The underside of a cargo aircraft's starboard wing needs a smooth skin that closes the wing box and passes air loads to the ribs; at 2.5 g the wing carries about 3.1 kPa. Measured outboard from the centreline and aft from the nose, the aerofoil's chord is 1400 mm at 700 and 520 at 3465, with a straight trailing edge at 5500, 11 % thickness and 1.2 % camber. The skin meets the fuselage side at about 785 at the leading edge and 725 at the trailing edge, and the upper skin at the leading edge. It rests on rib flanges 20 wide ending at 810, 1420, 2240, 2820 and 3385, on stringers 20 wide along 16 and 42 % of the chord, and on web flanges 16 wide near 3 and 30 % of the chord and along the nacelle and elevon cut-outs, and ends at 3390; it must leave free a nacelle from 778 to 2062 aft of 5052, elevons outboard of 2245 aft of 5272, and a 140 x 190 service opening centred at 2154, 5245. It flies in rain, and 25 are needed a year.

The air load is light but spread over a large area, so the skin should be thin and held at many places. I use 0.6 mm 5052-H32, which forms well and stands up to weather under paint. It comes to about 2.8 kg.

The surface runs straight from root to tip between two aerofoil sections, so the sheet is mostly bent, with little stretching. A laser-cut blank is stretched over one form block and then trimmed; at 25 a year that saves the die that a press would need as well. One piece covers the whole underside, so there is no spanwise joint in the airflow.

The skin is bonded to the flanges of the ribs and webs and to the stringers, which keeps rivet heads off the outside. Its inner edge follows the fuselage with a gap of 1.5 mm, so that the two skins never chafe. The nacelle and elevon cut-outs are plain straight trims. If their three inside corners (at 778 and 2062 on the 5052 line, and at 2245 on the 5272 line) were sharp, cracks could start there. Each has a radius of 6 mm; the fairing that tilts with the nacelle still clears it by 3 mm, and the elevon by 13 mm. The service opening has 24 mm corners, which keep cracks from starting there.

The part in CadQuery (millimetres):

```python
"""Wing bottom starboard.

x runs to port from the centreline, y aft from the nose and z up from the ground.
The skin is drawn on the port side and then mirrored, so it lies at negative x.
"""

import math
import cadquery as cq

SKIN = 0.6
BOND = 0.15  # glue line
SEAM = 0.5  # between two fixed panels
LENGTH = 7000
FUSELAGE = [(0, 8, 806, 812, 796, 0.0), (260, 192, 859, 950, 672, 0.2), (560, 334, 921, 1082, 592, 0.45), (900, 472, 1007, 1206, 540, 0.75),
            (1280, 595, 1107, 1314, 498, 0.93), (1680, 677, 1204, 1380, 470, 1), (2100, 727, 1277, 1411, 453, 1), (2600, 760, 1311, 1427, 439, 1),
            (3300, 779, 1309, 1442, 405, 1), (4100, 785, 1297, 1446, 375, 1), (4900, 762, 1292, 1416, 370, 1), (5450, 728, 1290, 1398, 396, 1),
            (5950, 672, 1288, 1384, 560, 1), (6540, 540, 1284, 1352, 895, 1), (7000, 240, 1281, 1304, 1240, 0.9)]
BILGE = [(1, 0), (0.945, 0.30), (0.865, 0.66), (0.97, 1.0), (0.70, 1), (0.32, 1), (0, 1)]  # control points from chine to keel, in widths and depths
BOW = [(1, 0), (0.88, 0.20), (0.73, 0.39), (0.56, 0.57), (0.38, 0.74), (0.19, 0.88), (0, 1)]  # a vee, which gives the stem its line
HATCH = (140, 190)
HATCH_R = 24
WING_HATCH_AT = (2154, 5245)
SPAN = 7000
WING = dict(root=(700, 1400), tip=(3465, 520), edge=5500, z=1292, thick=0.11, camber=0.012)
TRAILING_EDGE = 2 * (SKIN + BOND)
REAR_SPAR_Y = 5020
REAR_SPAR_W = 60
CUTOUT_X, CUTOUT_Y = (778, 2062), REAR_SPAR_Y + REAR_SPAR_W / 2 + 2  # where the nacelle swings
CUTOUT_R = 6  # keeps cracks from starting in the inside corners
HINGE_RIB_T = 5
RIB_X = dict(servo=2240, tip=3385)
WING_END = RIB_X["tip"] + HINGE_RIB_T
ELEVON_Y = 5280
COVE = 8


def steps(first, last, count):
    return [first + (last - first) * k / count for k in range(count + 1)]


def faired(rows):
    """A fair curve (a natural cubic spline) through rows, whose first column is its argument."""
    knots, n = [row[0] for row in rows], len(rows)
    h = [b - a for a, b in zip(knots, knots[1:])]
    columns = []
    for v in list(zip(*rows))[1:]:
        c, bend = [0.0] * n, [0.0] * n
        for i in range(1, n - 1):
            pivot = 2 * (h[i - 1] + h[i]) - h[i - 1] * c[i - 1]
            c[i] = h[i] / pivot
            bend[i] = (6 * ((v[i + 1] - v[i]) / h[i] - (v[i] - v[i - 1]) / h[i - 1]) - h[i - 1] * bend[i - 1]) / pivot
        for i in range(n - 2, 0, -1):
            bend[i] -= c[i] * bend[i + 1]
        columns.append((v, bend))

    def at(x):
        i = min(max(sum(knot <= x for knot in knots) - 1, 0), n - 2)
        b = (x - knots[i]) / h[i]
        a = 1 - b
        return [a * v[i] + b * v[i + 1] + ((a**3 - a) * m[i] + (b**3 - b) * m[i + 1]) * h[i] ** 2 / 6 for v, m in columns]

    return at


def crossing(test, low, high):
    """Where test, true at low, turns false on the way to high."""
    for _ in range(40):
        low, high = ((low + high) / 2, high) if test((low + high) / 2) else (low, (low + high) / 2)
    return low


def curve(points):
    return cq.Edge.makeSpline(points, parameters=list(range(len(points))))


def normal(surface, u, v):
    return (surface(u + 1e-4, v) - surface(u - 1e-4, v)).cross(surface(u, v + 0.1) - surface(u, v - 0.1)).normalized()


def inside(surface, u, v, depth, axis=cq.Vector(0, 1, 0)):
    """The point at depth under a surface, in the same section."""
    out = normal(surface, u, v)
    lean = out.dot(axis)
    return surface(u, v) - (out - axis * lean) * (depth / (1 - lean**2))


def panel(surface, us, vs, thickness=SKIN):
    """A skin of even thickness under a lofted surface."""
    face = cq.Face.makeRuledSurface(*[curve([surface(u, v) for u in us]) for v in vs])
    outward = face.normalAt().dot(normal(surface, us[len(us) // 2], vs[-1])) > 0
    return cq.Workplane(obj=face.thicken(-thickness if outward else thickness))


fuselage_lines = faired(FUSELAGE)


def deck(u, y):
    """The crowned top, from the starboard chine (u = -1) to the port chine (u = 1), where it rolls over."""
    half, chine, crown, _, _ = fuselage_lines(y)
    x, rise = math.sin(u * math.pi / 2), math.cos(u * math.pi / 2)
    return cq.Vector(half * x, y, crown - (crown - chine - SEAM / 2) * (1 - (rise**2 + rise) / 2))


def hull(u, y):
    """The port side, from the chine (u = 0) round the bilge to the keel (u = 1)."""
    half, chine, _, keel, full = fuselage_lines(y)
    weights = [math.comb(6, k) * u**k * (1 - u) ** (6 - k) for k in range(7)]
    x, drop = (sum(w * (full * p[i] + (1 - full) * q[i]) for w, p, q in zip(weights, BILGE, BOW)) for i in (0, 1))
    stem = SEAM / 2 + SKIN * (1 - full) * 0.7
    return cq.Vector(stem + (half - stem) * x, y, keel + (chine - SEAM - keel) * (1 - drop))


def deck_z(x, y, depth=0):
    return inside(deck, crossing(lambda u: inside(deck, u, y, depth).x < abs(x), 0, 1), y, depth).z


def in_fuselage(point, gap):
    half, chine, *_ = fuselage_lines(point.y)
    if point.z > chine - gap:
        return point.x < half + gap and point.z < deck_z(min(point.x, half), point.y) + gap
    return point.x < hull(crossing(lambda u: hull(u, point.y).z > point.z + gap, 0, 1), point.y).x + gap


HIGH = (0, 2000)


def hatch_way(centre):
    """The upright room of a hatch's opening."""
    return cq.Workplane("XY").center(*centre).rect(*HATCH).extrude(HIGH[1]).edges("|Z").fillet(HATCH_R)


def cutout_way(x, y):
    """The upright room of a cut-out between limits in x and y, with rounded corners."""
    return (
        cq.Workplane("XY")
        .center((x[0] + x[1]) / 2, (y[0] + y[1]) / 2)
        .rect(x[1] - x[0], y[1] - y[0])
        .extrude(HIGH[1])
        .edges("|Z")
        .fillet(CUTOUT_R)
    )


SPANWISE = cq.Vector(1, 0, 0)
WING_US = steps(0.002, 1, 24)  # the skins meet at the leading edge


def chord(plan, x):
    (x0, c0), (x1, c1) = plan["root"], plan["tip"]
    return c0 + (c1 - c0) * (x - x0) / (x1 - x0)


def wing(u, x):
    """From the trailing edge over the top (u = -1) round the nose (0) and back underneath (1)."""
    c, s = chord(WING, x), u * u
    camber = WING["camber"] * 6.75 * s * (1 - s) ** 2
    half = WING["thick"] * 1.06 * u * (1 - s) * (1 + 0.6 * s)
    return cq.Vector(x, WING["edge"] - c * (1 - s), WING["z"] + c * (camber - half) - u * s * TRAILING_EDGE / 2)


WING_SKIN_X = (700, WING_END)


def root_trim(surface, us, first):
    """Seen from above, all that lies inboard of the line where a skin meets the fuselage."""
    line = [surface(u, crossing(lambda x: any(in_fuselage(inside(surface, u, x, depth, axis=SPANWISE), 1.5) for depth in (0, SKIN)), first, 900)) for u in us]
    line = sorted((p.y, p.x) for p in line)
    line = [(line[0][0] - 300, line[0][1]), *line, (line[-1][0] + 50, line[-1][1])]
    points = [(x, y) for y, x in line] + [(0, line[-1][0]), (0, line[0][0])]
    return cq.Workplane("XY").polyline(points).close()


skin = (
    panel(wing, WING_US, WING_SKIN_X)
    .cut(root_trim(wing, steps(WING_US[0], WING_US[-1], 90), WING_SKIN_X[0] + 5).extrude(HIGH[1]), clean=False)
    .cut(cutout_way(CUTOUT_X, (CUTOUT_Y, LENGTH)), clean=False)
    .cut(cutout_way((RIB_X["servo"] + HINGE_RIB_T, SPAN), (ELEVON_Y - COVE, LENGTH)), clean=False)
    .cut(hatch_way(WING_HATCH_AT), clean=False)
)

result = skin.mirror("YZ")
```
